- Turns half a turn to lock or free an elbow brace, about 200 times a day.
- Driven by a gearmotor shaft, 3 mm with a flat to 2.5 mm. The flat starts 2 mm from the motor's face. Peak torque 0.075 N m.
- Pushes a pack of steel leaf springs sideways. Lock off: their face is held 8.5 mm from the shaft's axis. Lock on: they follow to about 3 mm from it and must be free.
- Spring force: up to 16 N if the lock is jammed by load.
- Walls stand 1.5 and 6.4 mm from the motor's face. A floor 5.8 mm from the axis must stop the rotation a few degrees past each end of the half turn.
- Carries a 3 × 2 mm disc magnet, 5.5 mm from the axis on the side of the long reach, facing the motor.
- 200 a year; greased, indoors and out.

A plain eccentric gives the whole motion: 5.5 mm radius, set 3 mm off the shaft. It reaches 8.5 mm on one side and 2.5 mm on the other, so the springs are pushed off or left free.

The same circle makes the stop. It meets the floor when it has turned asin((5.8 - 5.5) / 3), about 6°, past each end, so no pin or lug is needed.

- Worst torque is below 16 × (3 + 0.15 × 5.5) = 61 N mm, within the motor's 75.
- It is 4 mm thick, to run between the walls with 0.4 mm or more at each side.
- Acetal slides well on steel and grips the shaft in a bore 0.1 mm under size. It is milled, as 200 a year pay for no mould.
- Two 1 mm holes clear the corners of the flat and leave it 2 mm wide. The thinnest wall there is 1.3 mm.
- The magnet presses into a blind 2.9 mm bore.

The part in FreeCAD (millimetres):

```python
"""Cam. An eccentric, pressed onto the motor's shaft up to the shoulder of its flat; its magnet tells the sensor when the lock is on.

The walls before and behind it shut in cam and magnet.
Z is the shaft's axis and points toward the motor; z = 0 is the cam's far face, 6 mm from the motor's face."""

import math

import FreeCAD as App
import Part
from FreeCAD import Vector

CAM_R = 5.5
CAM_THROW = 3
CAM_T = 4
MAGNET_D = 3
MAGNET_T = 2
MAGNET_OUT = 5.5
CAM_PRESS = 0.1
SHAFT_D = 3
SHAFT_FLAT = 1


def shaft_section(across):
    radius = across / 2
    flat = SHAFT_FLAT + (across - SHAFT_D) / 2
    half = math.sqrt(radius**2 - flat**2)
    top, bottom = Vector(flat, half, 0), Vector(flat, -half, 0)
    arc = Part.Arc(top, Vector(-radius, 0, 0), bottom)
    line = Part.LineSegment(bottom, top)
    return Part.Face(Part.Wire([arc.toShape(), line.toShape()]))


CAM_BORE, MAGNET_BORE = SHAFT_D - CAM_PRESS, MAGNET_D - CAM_PRESS
CAM_RELIEF_D, CAM_RELIEF_Y = 1, 1.2
CAM_RELIEFS = [(SHAFT_FLAT - CAM_RELIEF_D / 2, way * CAM_RELIEF_Y) for way in (-1, 1)]

part = Part.makeCylinder(CAM_R, CAM_T, Vector(-CAM_THROW, 0, 0))
part = part.cut(shaft_section(CAM_BORE).extrude(Vector(0, 0, CAM_T)))
for x, y in CAM_RELIEFS:
    # clears the flat's corners sideways, so that the flat keeps its width
    part = part.cut(Part.makeCylinder(CAM_RELIEF_D / 2, CAM_T, Vector(x, y, 0)))
part = part.cut(Part.makeCylinder(MAGNET_BORE / 2, MAGNET_T, Vector(-MAGNET_OUT, 0, CAM_T - MAGNET_T)))

result = part.removeSplitter()
Part.show(result)
```
